This plate closes the rear of a 10 t rail cart's frame and carries a ledge with the control box.

From the middle of the deck's underside, across / down:
- side beams' webs end on it: 604.8 to 617.5 and 857.5 to 870.2, both sides
- deck-edge channels: outer faces at 940, both sides
- ledge arms: ±750 / 330 to 410; their braces: ±750 / 28 to 131
- box bearers: 0 and ±640 / 330 to 342
- stringers, inside: 0 and ±300 / 0 to 100
- buffer struts: ±300 / 350 to 390, 63 kN each, with gussets behind them
- cables, 128.5 down: at -480, -430, -380; 120, 170, 220; 375, 425; up to 11 thick
- grease points: ±790 and ±830 / 390.5, each with an M8 x 1 nipple outside and a hose connector inside, threads 5.5 long
- M6 earth bolt: -380 / 260.5

Outdoor crossings. 60 a year.

The neighbours spread over 1,880 of width, and the ledge arms end 410 down, so I make one plate 1,880 x 420 with its lower corners rounded. It is laser cut from S235 and welded to every frame member that meets it.

The grease points settle the thickness. Nipple and hose connector share one through thread, and 2 x 5.5 fits in 12.7 plate without a boss.

Each buffer strut has a gusset directly behind it, so its 63 kN bends the plate only locally.

The cables pass in three groups through windows 50 high, 160, 160 and 110 wide, with 10 radius corners. Windows let me pull cables with their lugs on, and leave the plate whole between the groups. The earth bolt has its own M6 thread.

The part in CadQuery (millimetres):

```python
"""Rear end plate. x runs across from the middle and y up, with the deck's underside at y = UNDER_DECK; names with Y and Z keep the cart's axes, Y across and Z up; z = 0 is the inner face."""

import cadquery as cq

PLATE = 9.53
WEB = 12.7
DECK_Z = 630
UNDER_DECK = DECK_Z - PLATE
BAND_Y = 940  # outer face of the deck-edge channels, and edge of this plate
END_Z = 200
END_R = 5
WINDOW_R = 10
CABLE_Z = 492
REAR_WINDOWS = [(-430, 160, 50), (170, 160, 50), (400, 110, 50)]
GREASE_YS, GREASE_Z = (830, 790), 230  # grease points, for the wheels' outer and inner bearings
FRAME_EARTH_Z = 360  # in the rear end plate
GLANDS = {"front stop": (-480, 20), "front beacon": (-430, 20), "earth": (-380, 20), "brake": (120, 20),
          "motor 2": (170, 25), "motor 1": (220, 25), "battery minus": (375, 25), "battery plus": (425, 25)}  # cable glands in the control box, in line with the windows: place across, thread; a crimped lug passes through an M25
GLAND_YS = {name: y for name, (y, _) in GLANDS.items()}

GREASE_HOLES = [(side * y, GREASE_Z) for side in (-1, 1) for y in GREASE_YS]
FRAME_EARTH_TAP = (GLAND_YS["earth"], FRAME_EARTH_Z)
windows = REAR_WINDOWS
m6_taps = [FRAME_EARTH_TAP]

plate = (
    cq.Workplane("XY")
    .box(2 * BAND_Y, UNDER_DECK - END_Z, WEB, centered=(True, False, False))
    .translate((0, END_Z, 0))
    .edges("|Z and <Y")
    .fillet(END_R)
)

for y, width, height in windows:
    window = (
        cq.Workplane("XY")
        .center(y, CABLE_Z)
        .rect(width, height)
        .extrude(WEB)
        .edges("|Z")
        .fillet(WINDOW_R)
    )
    plate = plate.cut(window)

plate = (
    plate.faces(">Z").workplane(origin=(0, 0, WEB))
    .pushPoints(GREASE_HOLES)
    .hole(8)
    .faces(">Z").workplane(origin=(0, 0, WEB))
    .pushPoints(m6_taps)
    .hole(6)
)

result = plate
```
